This link joins the upper arm of a posable toy robot to its forearm. It is fixed in the upper arm; the forearm swings round it from straight to 70 degrees. Datum: the elbow axis, with up toward the shoulder.

- Forearm: a pivot sleeve 8 mm across, in a room 6.3 mm wide and 14.6 mm across, where rib ends 6.2 mm apart guide the eye. The link leaves by a slot whose two ends, each 4.1 mm from the elbow axis, meet the neck's sides as the stops. An 8 x 1.5 mm rubber ring on the sleeve must be squeezed by about a fifth to hold the pose.
- Upper arm: two halves close round the link. The end wall begins 10.3 mm up, with an opening 8.1 mm fore and aft by 6.2 mm across. Inside, from 12.3 mm up, there is 13.8 mm of room fore and aft. A cross wall with the same opening lies from 18.3 to 20.3 mm.
- Load: 20 N fore or aft at the palm, 49 mm below the axis, against either stop; also a short pull of 70 N.
- Supply: 200,000 a year.

Acetal is chosen because the link is both a bearing and a slim, loaded neck. Injection moulding forms its bore, ring seat and head in one shot.

The eye is 14 mm across and 6 mm thick, with an 8.2 mm bore. A seat 10.46 mm across at one end squeezes the 1.5 mm ring to about 1.2 mm.

The neck fills the upper arm's opening at 8 x 6 mm, with its long side fore and aft where the load acts. At the arm's end the moment is 20 N x 59.3 mm = 1.19 N m. With chamfers and cores taken off, the section modulus is about 58 mm³, so the stress is about 20 MPa.

A head 11.2 mm wide, from 12.5 to 18.2 mm up, is trapped between end wall and cross wall and takes the pull. The neck runs on to 20.6 mm, through the cross wall, which steadies it at a second place. Slots from both sides core the neck and head.

The model, in FreeCAD:

```python
"""Elbow link. The origin is on the elbow axis, midway through the eye: X runs fore and aft, Y up toward the shoulder, Z along the axis.

UPPER_BULKHEAD and LINK_HEAD are heights from the shoulder pivot, which lies UPPER_ARM above the origin.
"""

import math
import FreeCAD as App
import Part
from FreeCAD import Vector

UPPER_ARM = 48.5
SIDES = {1: "left", -1: "right"}
RIB_DRAFT = 0.5
PLAY = 0.1  # on the radius of every moulded journal
GLAND = 1.2
GROOVE = 2
PIVOT_D = 8
UPPER_BULKHEAD = (-30.2, -28.2)
LINK, LINK_EYE, LINK_HEAD = (8, 6), 7, (-36, -30.3)


def tan(degrees):
    return math.tan(math.radians(degrees))


def box(x0, x1, y0, y1, inset=0, z=0):
    x0, x1, y0, y1 = x0 + inset, x1 - inset, y0 + inset, y1 - inset
    return Part.makePolygon([Vector(x, y, z) for x, y in ((x0, y0), (x1, y0), (x1, y1), (x0, y1), (x0, y0))])


def oval(size, x=0, y=0, inset=0, z=0):
    w, h = size[0] / 2 - inset, size[1] / 2 - inset
    r = min(w, h)
    centre, reach = Vector(x, y, z), Vector(w - r, h - r, 0)
    end = Vector(reach).normalize() * r
    side = Vector(-end.y, end.x, 0)
    a, b = centre + reach - side, centre + reach + side
    c, d = centre - reach + side, centre - reach - side
    return Part.Wire([
        Part.Arc(a, centre + reach + end, b).toShape(),
        Part.LineSegment(b, c).toShape(),
        Part.Arc(c, centre - reach - end, d).toShape(),
        Part.LineSegment(d, a).toShape(),
    ])


def tiers(outline, size, levels):
    """One outline carried through levels of (height, inset)."""
    return Part.makeLoft([outline(*size, inset=inset, z=z) for z, inset in levels], True, True)


def pad(outline, size, z0, z1, draft=1):
    """An extrusion from z0 to z1 that narrows by its draft."""
    return tiers(outline, size, [(z0, 0), (z1, abs(z1 - z0) * tan(draft))])


def slab(outline, size, half, draft=1):
    """An extrusion to both sides of the parting."""
    return tiers(outline, size, [(-half, half * tan(draft)), (0, 0), (half, half * tan(draft))])


def turned(profile):
    """A profile of (radius, distance) revolved about the Z axis."""
    points = [Vector(r, 0, z) for r, z in profile]
    return Part.Face(Part.makePolygon(points + points[:1])).revolve(Vector(0, 0, 0), Vector(0, 0, 1), 360)


def eye(half, r):
    return turned([(0, -half), (r - half * tan(1), -half), (r, 0), (r - half * tan(1), half), (0, half)])


def eye_bore(half, gland=GLAND, groove=GROOVE):
    """The bore of a pinned joint, with a seat for a friction ring at its -Z end."""
    r, ring, lean = PIVOT_D / 2 + PLAY, PIVOT_D / 2 + gland + 0.03, half * tan(RIB_DRAFT)
    stepped = [(r + lean, half - groove), (ring, half - groove), (ring, half - 0.2), (ring + 0.3, half + 0.1), (0, half + 0.1)]
    plain = [(r + lean, half - 0.3), (r + lean + 0.4, half + 0.1), (0, half + 0.1)]
    return turned([*[(x, -z) for x, z in reversed(stepped)], (r, 0), *plain])


neck, half, top = LINK[0] / 2, LINK[1] / 2, UPPER_ARM + UPPER_BULKHEAD[1] + 0.3
low, high = (UPPER_ARM + y for y in LINK_HEAD)

link = eye(half, LINK_EYE)
link = link.fuse([
    tiers(box, (-neck, neck, 5, top), [(-half, 0.9), (0.9 - half, 0.04), (0, 0), (half - 0.9, 0.04), (half, 0.9)]),
    slab(box, (-neck - 1.6, neck + 1.6, low, high), half),
]).removeSplitter()
link = link.cut(eye_bore(half))
for s in SIDES:
    link = link.cut(pad(oval, ((5.6, 3.2), 0, (low + high) / 2 + 0.5), s * 0.9, s * 4, -1))  # cored out
    link = link.cut(pad(oval, ((1.5, high - 6.2), 0, (high + 6.2) / 2), s * 1.1, s * 4, -1))

result = link
Part.show(result)
```
